This part joins a laser head's nozzle tube to its copper tip, which is a wear piece and is changed often.

- **Above:** an aluminium tube, Ø24 mm outside, tapped M16x1 to a depth of 21 mm from its end face (the datum).
- **Below:** the tip's Ø14 mm shoulder must stand 24 mm under that face. Its thread is M10x1 and reaches 12 mm up from the shoulder.
- **Inside:** beam and gas; the beam with its wobble stays within Ø5 mm.

The tip ends 46 mm under the datum, close to the melt, and can be knocked sideways with 50 N. Heat comes up through it, and the tube should get as little as possible. The operator needs to see the seam past this part. We build 300 a year.

Heat and frequent tip changes settle the material. Stainless steel conducts far less than copper or aluminium, so it slows the heat on its way to the tube, and its threads outlast the tips. Grade 303 turns and threads cleanly.

The upper thread, M16x1, is 16 mm long, with a 2 mm relief so that the Ø22 shoulder seats flat on the tube. The body stays at 22 mm for 11 mm, then narrows over 13 mm to 15 mm, just over the tip's shoulder, and opens the view to the seam.

If the holder were round all over, nothing would hold it while a tight tip is unscrewed, and it could turn out of the tube instead. So it has two spanner flats, 19 mm across, on the Ø22 body: from 2 mm under the shoulder down, until they run out on the taper. They leave 4.5 mm of wall round the tip's thread.

The lower end is tapped M10x1, 15 mm deep: 3 mm more than the tip reaches. Above that the bore is 9 mm, well clear of the beam.

The relief is the weakest section, 14.4 mm outside and 9 mm inside. A 50 N knock at the tip gives 50 x 48 / 248 = about 10 MPa.

The part in FreeCAD (millimetres):

```python
"""Tip holder. z points up; the tube's end face, the brief's datum, lies at z = -468."""

import FreeCAD as App
import Part
from FreeCAD import Vector

LEAD_IN = 0.5  # chamfer on bores, spigots and shaft ends

HOLDER_THREAD = (16, 1, -450, -466)
TIP_THREAD = (10, 1, -480, -490)
TUBE_END = -468
HOLDER_END = -492
HOLDER_TAPPED = TIP_THREAD[2] + 3
FLATS, FLATS_TOP = 19, TUBE_END - 2  # for the spanner that holds it while a tip is changed: across, and where they begin

d, pitch, tip, end = HOLDER_THREAD
relief = d - 1.6 * pitch
tapped = TIP_THREAD[0]
bore = TIP_THREAD[0] - TIP_THREAD[1]

# the outside going up, then the bore coming down, as (diameter, z)
TIP_HOLDER = [
    (15, HOLDER_END),
    (22, -479),
    (22, TUBE_END - LEAD_IN),
    (22 - 2 * LEAD_IN, TUBE_END),
    (relief, TUBE_END),
    (relief, end),
    (d, end),
    (d, tip - LEAD_IN),
    (d - 2 * LEAD_IN, tip),
    (bore + 2 * LEAD_IN, tip),
    (bore, tip - LEAD_IN),
    (bore, HOLDER_TAPPED),
    (tapped, HOLDER_TAPPED),
    (tapped, HOLDER_END + LEAD_IN),
    (tapped + 2 * LEAD_IN, HOLDER_END),
]

points = [Vector(dia / 2, 0, z) for dia, z in TIP_HOLDER]
profile = Part.Face(Part.makePolygon(points + [points[0]]))
part = profile.revolve(Vector(0, 0, 0), Vector(0, 0, 1), 360)

# the spanner flats, which run out on the taper
height = FLATS_TOP - HOLDER_END
flats = [Part.makeBox(30, 10, height, Vector(-15, y, HOLDER_END)) for y in (-FLATS / 2 - 10, FLATS / 2)]
part = part.cut(flats)

result = part
Part.show(result)
```
